A log grapple's cylinder has to be very short for its stroke, and its piston must waste no length. It is double acting, in a honed 50 mm bore, at up to 200 bar.

Positions are from the rod's shoulder, towards the closed end:
- rod end: 17.96 mm seat to 12 mm, narrowing to an M16 thread that ends at 41.5 mm; the lock nut is 19.1 mm high and 24 mm across flats;
- with the cylinder shut, the cap's stop face is at 31 mm, with a recess 32 mm wide and 11.5 mm deep beyond it;
- the closing port, 5 mm wide, then lies at 21 mm and must not be blocked.

Forces are 39.3 kN on the shoulder and 29.5 kN on the nut. Steel must not rub the bore, and no oil may pass along the rod. 500 a year.

A nut standing behind the piston would add its height to the closed length. I sink it 11 mm into the end face, in a 36 mm recess, and let the rest enter the cap. The 18 mm bore is then 20 mm long, and the nut bears on 143 mm²: 29,500 / 143 = 206 MPa. That calls for C45, turned and oiled; it runs in oil, so it needs no coating.

The whole is 31 mm long. The first 12 mm at the closed end are stepped down to 44 mm, so oil from the port gets round it when the cylinder is shut.

The other 19 mm are 49.5 mm across, 0.25 mm clear of the bore. They hold an 8 mm guide ring, which does the rubbing, and one double-acting seal. A groove in the bore takes an O-ring against the rod's seat. It lies under the outer seal's groove, with 8.9 mm of steel between them.

The model, in CadQuery:

```python
"""Piston. Its closed end lies on z = 0 and the rod's shoulder on z = 31, so z is 31 less the brief's position."""

import cadquery as cq

EDGE = 0.5
RING_LEAD = 0.3
BORE = 50
PISTON_D, PISTON_L, PISTON_STEP, STEP_D = 49.5, 31, 12, 44
PISTON_GUIDE, PISTON_SEAL = (47, 13.5, 21.5), (39, 23.5, 27.7)  # grooves: diameter, from, to; the seal's is ISO 7425-1
PISTON_RING = (21.2, 23, 25.7)  # inside the bore, which leaves the rod its whole shoulder
PISTON_BORE, NUT_ROOM_D, NUT_ROOM_L = 18, 36, 11


step = cq.Workplane("XY").circle(STEP_D / 2).extrude(PISTON_STEP).faces("<Z").edges().chamfer(EDGE)

piston = (
    cq.Workplane("XY", origin=(0, 0, PISTON_STEP))
    .circle(PISTON_D / 2)
    .extrude(PISTON_L - PISTON_STEP)
    .edges("%CIRCLE")
    .chamfer(EDGE)
    .union(step)
    .faces(">Z")
    .workplane(origin=(0, 0, PISTON_L))
    .hole(PISTON_BORE)
    .faces(">Z")
    .edges(cq.selectors.RadiusNthSelector(0))
    .chamfer(RING_LEAD)
)

for d, z0, z1 in (PISTON_GUIDE, PISTON_SEAL):
    piston = piston.cut(cq.Workplane("XY", origin=(0, 0, z0)).circle(BORE / 2).circle(d / 2).extrude(z1 - z0))
for d, z0, z1 in (PISTON_RING, (NUT_ROOM_D, 0, NUT_ROOM_L)):
    piston = piston.cut(cq.Workplane("XY", origin=(0, 0, z0)).circle(d / 2).extrude(z1 - z0))

result = piston
```
